- Corner leg of the table that carries a palletizing robot above a conveyor; 1,600 a year.
- Heights from the floor: a 20 mm foot plate lies below the leg, and a 5 mm closing plate on top of it ends flush with the table at 1,120 mm.
- Two rails, 120 mm high and 120 mm wide, meet adjacent faces with their tops at 1,120 mm. Gussets reach 100 mm further down.
- Load: about 16 kN downwards with the arm stretched over this side, and 2.6 kN sideways at the top when the swing brakes.
- The robot's accuracy depends on the table, so sideways give should stay below 1 mm.
- The floor is washed; the neighbours close both ends of the leg.

The plates fix the length: 1,120 − 20 − 5 = 1,095 mm. What remains to choose is the section, and stiffness governs it.

I take 120 × 120 × 10 mm box tube in S235, as wide as the rails, so that their sides lie flush. Treated as a free cantilever, the leg bends 0.65 mm under 2.6 kN; the rails reduce that. Stress at the foot is 2.6 kN × 1.095 m / 140 cm³ = 20 MPa, plus 4 MPa from the downward load.

Square saw cuts are enough because both ends are welded to plates. A 6 mm hole halfway up one face lets hot air escape while the last seam is closed. Left open, it would let in wash water, which cannot drain from the closed leg, so I have the hole welded shut once the seams have cooled, before painting. The leg is painted after welding, with the whole pedestal.

The part in FreeCAD (millimetres):

```python
"""Lower leg, upright along Z. z = 0 is its lower end, on the foot plate, 20 mm above the floor."""

import FreeCAD as App
import Part
from FreeCAD import Vector

LEFT = Vector(0, 1, 0)


LOWER_TIER = 1120
LEG = 120
TUBE_WALL = 10
TUBE_CORNER = 15
VENT = 6  # welded shut once the pedestal's seams have cooled, before painting
FOOT_PLATE = 20
LEG_CAP = 5
LOWER_LEG = LOWER_TIER - FOOT_PLATE - LEG_CAP


def rounded_bar(wide, high, long, r):
    """A bar centred on the Z axis, standing on z = 0, with its long edges rounded."""
    bar = Part.makeBox(wide, high, long, Vector(-wide / 2, -high / 2, 0))
    return bar.makeFillet(r, [e for e in bar.Edges if e.BoundBox.ZLength > long / 2])


def tube_vent(high, long):
    return Part.makeCylinder(VENT / 2, TUBE_WALL + 3, Vector(0, -high / 2 - 1, long / 2), LEFT)


high = LEG
long = LOWER_LEG

outside = rounded_bar(LEG, high, long, TUBE_CORNER)
inside = rounded_bar(LEG - 2 * TUBE_WALL, high - 2 * TUBE_WALL, long, TUBE_CORNER - TUBE_WALL)
tube = outside.cut(inside).cut(tube_vent(high, long))

result = tube
Part.show(result)
```
